Four leads pass along the axis of a robot's forearm joint, through a reducer whose hollow input shaft spins at 3,000 rpm. Something must shield them, turn with the forearm, and keep the gear grease in. Measure from the shoulder in the forearm's aluminium root ring, backwards into the elbow.

- The ring has a 36 mm bore from 0 to 16 mm, which must hold the piece. In front of the shoulder is a recess 44 mm wide and 3 mm deep.
- The spinning bores are 37 mm across, from 19 to 87 mm.
- A 35 x 52 x 7 lip seal stands still in the elbow from 105 to 112 mm. Ring and piece are pushed into it together, from the front.
- Speed against the seal: up to 360°/s.
- Two of the leads end in plugs 16 mm across, which are threaded through past the other leads, 5 and 6 mm thick. An edge guard at the rear takes 2 mm all round.
- One per arm, 800 arms a year.

Everything enters from the front, so the diameters must only grow in that direction. The seal asks for 35 mm, and that also leaves 1 mm all round inside the spinning 37 mm bores. The front end then steps up to the ring's 36 mm bore, and last to a 40 mm collar that stops on the shoulder and fills the recess's 3 mm depth.

The bore is 29 mm. With the edge guard 25 mm stay open, enough for a 16 mm plug with the other leads beside it, and the wall is still 3 mm.

It is turned from drawn C45 tube, whose bore stays as drawn. The seal's track is ground, and so is the 16 mm long seat, 0.08 mm oversize. It is pressed into the ring on the bench. A square rear edge on the seat would stand 0.04 mm proud of the ring's bore all round and shave the aluminium on its way in. So the rear 2 mm of the seat taper down to 35.8 mm, which enters the bore with 0.1 mm to spare all round; 14 mm are left to grip.

The tube is 122 mm long and ends 7 mm past the seal. Its last 5 mm taper by 1.8 mm on the radius, to open the lip as it goes in.

The model, in build123d:

```python
"""J4 cable tube. Its rear end lies on z = 0 and z runs forwards; the root ring's shoulder is at z = 119."""

import math
from build123d import *

FLANGE_Y = 115  # wrist centre to the tool face
SLIP = 0.03
TUBE_PRESS = 0.08  # on the ground ends of the cable tubes
SMALL_GROOVE = (2, 1.15)
J1_SEAT_Z = 217
J1_MODULE = 2
J1_PINION_TEETH = 28
J1_WHEEL_TEETH = 97
J1_GEAR_FACE = 20
J1_TUBE_D, J1_TUBE_BORE, J1_TUBE_SEAT, J1_TUBE_TOP = 50, 44, 52, 370
BEARING = (60, 78, 10)  # 6812, at J1 and J5
J4_MODULE = 1.5
J4_PINION_TEETH = 31
J4_WHEEL_TEETH = 61
J4_GEAR_FACE = 14
J4_ADAPTER_D = 88
J4_ADAPTER_T = 11
J4_OUTPUT_D = 97
J4_INPUT_D = 54
J4_BORE = 37
J4_TUBE_D = 35
J4_TUBE_BORE = 29
J4_TUBE_REAR = 144
ROOT_RING_D = 154
ROOT_Y = 262
ROOT_SPIGOT = 88
J5_RING_SPIGOT = 59
J5_RING_BORE = 46
J5_RING_FLOAT = 0.3
J6_OUTPUT_Y = 101
J6_ADAPTER_D, J6_ADAPTER_T, J6_RING_Z = 84, 8, 2.5  # the adapter is the wrist's lid, with an O-ring in its rim
TOOL_D = 63
TOOL_RECESS = 31.5
BIG = dict(frame=130, pilot=110, circle=145, m=8, shaft=22, out=45, key=(6, 25), key_at=28, flange=13)
SMALL = dict(frame=60, pilot=50, circle=70, m=4, shaft=14, out=30, key=(5, 12), key_at=23.5, flange=6)


def tip_d(module, teeth):
    return module * (teeth + 2)


MOTOR_SEAT = [(SMALL["pilot"] + 2 * SMALL_GROOVE[0], 0), (SMALL["pilot"] + 2 * SMALL_GROOVE[0], SMALL_GROOVE[1]), (SMALL["pilot"], SMALL_GROOVE[1])]  # with the room of its O-ring
J4_TUBE_L = ROOT_Y + 4 - J4_TUBE_REAR
TURNED = {
    "J1 wheel": dict(outside=[(tip_d(J1_MODULE, J1_WHEEL_TEETH), 0), (tip_d(J1_MODULE, J1_WHEEL_TEETH), J1_GEAR_FACE), (66, J1_GEAR_FACE), (66, 22), (BEARING[0] + 0.01, 22), (BEARING[0] + 0.01, 32)],
                     bore=[(66, 0), (66, 4.5), (53, 4.5), (53, 32)]),
    "J1 pinion": dict(outside=[(tip_d(J1_MODULE, J1_PINION_TEETH), 0), (tip_d(J1_MODULE, J1_PINION_TEETH), 22), (40, 22), (40, 53)], bore=[(32, 0), (32, 16), (BIG["shaft"], 16), (BIG["shaft"], 53)]),
    "J1 cable tube": dict(outside=[(J1_TUBE_SEAT + TUBE_PRESS, 0), (J1_TUBE_SEAT + TUBE_PRESS, 18), (55, 18), (55, 22), (J1_TUBE_D, 22), (J1_TUBE_D, J1_TUBE_TOP - J1_SEAT_Z + 18)],
                          bore=[(J1_TUBE_BORE, 0), (J1_TUBE_BORE, J1_TUBE_TOP - J1_SEAT_Z + 18)], cone=-1),
    "J4 wheel": dict(outside=[(tip_d(J4_MODULE, J4_WHEEL_TEETH), 0), (tip_d(J4_MODULE, J4_WHEEL_TEETH), J4_GEAR_FACE), (62, J4_GEAR_FACE), (62, 18)], bore=[(J4_BORE, 0), (J4_BORE, 14), (J4_INPUT_D, 14), (J4_INPUT_D, 18)]),
    "J4 pinion": dict(outside=[(26, -8), (26, 0), (tip_d(J4_MODULE, J4_PINION_TEETH), 0), (tip_d(J4_MODULE, J4_PINION_TEETH), J4_GEAR_FACE)], bore=[(SMALL["shaft"], -8), (SMALL["shaft"], J4_GEAR_FACE)]),
    "J4 motor adapter": dict(outside=[(J4_ADAPTER_D - SLIP, 0), (J4_ADAPTER_D - SLIP, J4_ADAPTER_T)], bore=[*MOTOR_SEAT, (SMALL["pilot"], J4_ADAPTER_T)]),
    "J4 cable tube": dict(outside=[(J4_TUBE_D, 0), (J4_TUBE_D, J4_TUBE_L - 19), (J4_TUBE_D + 1 + TUBE_PRESS, J4_TUBE_L - 19), (J4_TUBE_D + 1 + TUBE_PRESS, J4_TUBE_L - 3), (40, J4_TUBE_L - 3), (40, J4_TUBE_L)],
                          bore=[(J4_TUBE_BORE, 0), (J4_TUBE_BORE, J4_TUBE_L)], cone=0, lead=2),
    "Root ring": dict(outside=[(ROOT_RING_D, -18), (ROOT_RING_D, 0), (ROOT_SPIGOT - SLIP, 0), (ROOT_SPIGOT - SLIP, 4)], bore=[(J4_OUTPUT_D, -18), (J4_OUTPUT_D, -15), (J4_TUBE_D + 1, -15), (J4_TUBE_D + 1, 1), (44, 1), (44, 4)]),
    "J5 hollow ring": dict(outside=[(J5_RING_SPIGOT - J5_RING_FLOAT, 0), (J5_RING_SPIGOT - J5_RING_FLOAT, 7), (BEARING[0] + 0.01, 7), (BEARING[0] + 0.01, 18), (65, 18), (65, 24)], bore=[(J5_RING_BORE, 0), (J5_RING_BORE, 24)]),
    "J6 adapter": dict(outside=[(J6_ADAPTER_D - SLIP, 0), (J6_ADAPTER_D - SLIP, J6_ADAPTER_T)], bore=[*MOTOR_SEAT, (SMALL["pilot"], 3.3), (32, 3.3), (32, 6), (56, 6), (56, J6_ADAPTER_T)],
                       groove=(J6_ADAPTER_D - 2 * SMALL_GROOVE[1], J6_RING_Z - SMALL_GROOVE[0] / 2, J6_RING_Z + SMALL_GROOVE[0] / 2)),
    "Tool flange": dict(outside=[(24 - SLIP, -3), (24 - SLIP, 0), (TOOL_D, 0), (TOOL_D, FLANGE_Y - J6_OUTPUT_Y)], bore=[(12, -3), (12, 8), (TOOL_RECESS, 8), (TOOL_RECESS, FLANGE_Y - J6_OUTPUT_Y)]),
}
EDGE_BREAK = 0.5
SEAL_CONE = (1.8, 5)  # DIN 3760, on the end of a shaft that goes through a seal: off the radius, and long
PRESS_CONE = (TUBE_PRESS / 2 + 0.1, 2)  # likewise, on the edge of a pressed seat that goes in first; it starts 0.1 clear of the bore


def lathe_line(name, side):
    """The outside or the bore as (radius, z) corners, with each sharp edge broken, except at steps under 1 mm on the radius. A pressed seat's leading edge is tapered."""
    points = [(d / 2, z) for d, z in TURNED[name][side]]
    way, line = (1 if side == "outside" else -1), []
    for k, (r, z) in enumerate(points):
        lower = k % 2 == 0
        other = k - 1 if lower else k + 1
        step = way * (r - points[other][0]) if 0 <= other < len(points) else math.inf
        off, long = SEAL_CONE if side == "outside" and TURNED[name].get("cone") in (k, k - len(points)) else (EDGE_BREAK, EDGE_BREAK)
        if side == "outside" and TURNED[name].get("lead") == k:
            off, long = PRESS_CONE
        if step < 2 * off:
            line.append((r, z))
        else:
            line += [(r - way * off, z), (r, z + long)] if lower else [(r, z - long), (r - way * off, z)]
    return line


name = "J4 cable tube"

with BuildPart() as blank:
    with BuildSketch(Plane.XZ):
        Polygon(*lathe_line(name, "outside"), *lathe_line(name, "bore")[::-1], align=None)
        if "groove" in TURNED[name]:
            d, start, end = TURNED[name]["groove"]
            Polygon((d / 2, start), (d, start), (d, end), (d / 2, end), align=None, mode=Mode.SUBTRACT)
    revolve(axis=Axis.Z)

result = blank.part
```
